A fitter sets a gripper's position signal with this small spindle: turning it moves a cam along the back of a jaw. Radii are from the gripper's axis, jaw closed.

- Jaw: a pocket from r 50.4 to 53 takes the axial hold. Beyond it stands a 2 mm yoke with a 4.2 mm slot. The pocket's floor is 3.6 mm from the spindle's axis.
- Cam: 13 mm long with an M4 thread; its outer face is set anywhere from r 69 to 85.
- The jaw ends at r 86, and nothing may stand out beyond it.
- It is turned by a small screwdriver from the outer end, also when the cam's thread surrounds that end.
- A lock screw in the cam pulls the spindle outward against the yoke.
- 1,500 a year, in greasy, dusty surroundings.

Loads are small and the part is all diameters and thread, so it is turned from free-cutting steel and blackened.

A collar of Ø7 x 2.4 mm sits in the pocket with 0.2 mm of axial room. It turns freely until the lock screw draws it tight against the yoke. The M4 thread begins beyond the yoke.

The total length of 30.4 mm puts the outer end at r 81, 5 mm inside the jaw's end. With the cam set fully out, its thread starts at r 72, so about 8.5 mm are still engaged. A screwdriver slot 0.6 mm wide and 1.2 mm deep is cut into the end; a head would not pass through the cam.

The model, in build123d:

```python
"""Cam spindle. Origin: the middle of the collar's inner face, at r 50.6; Z points outward, to the slotted end."""

from build123d import *

EDGE = 0.5
CHANNEL_R = 55
YOKE_T = 2
SPINDLE_M, SPINDLE_END_R, COLLAR_D, COLLAR_T, DRIVER_W, DRIVER_DEPTH = 4, 81, 7, 2.4, 0.6, 1.2
COLLAR_R = CHANNEL_R - YOKE_T - COLLAR_T
SPINDLE_L = SPINDLE_END_R - COLLAR_R
HIGH = (Align.CENTER, Align.CENTER, Align.MAX)


def turned(profile):
    """A solid of revolution about Z from (radius, height) corners."""
    with BuildPart() as solid:
        with BuildSketch(Plane.XZ):
            Polygon(*profile, align=None)
        revolve(axis=Axis.Z)
    return solid.part


shank = SPINDLE_M / 2
with BuildPart() as spindle:
    add(turned([(0, 0), (COLLAR_D / 2, 0), (COLLAR_D / 2, COLLAR_T), (shank, COLLAR_T),
                (shank, SPINDLE_L - EDGE), (shank - EDGE, SPINDLE_L), (0, SPINDLE_L)]))
    with Locations((0, 0, SPINDLE_L)):
        Box(COLLAR_D, DRIVER_W, DRIVER_DEPTH, align=HIGH, mode=Mode.SUBTRACT)

result = spindle.part
```
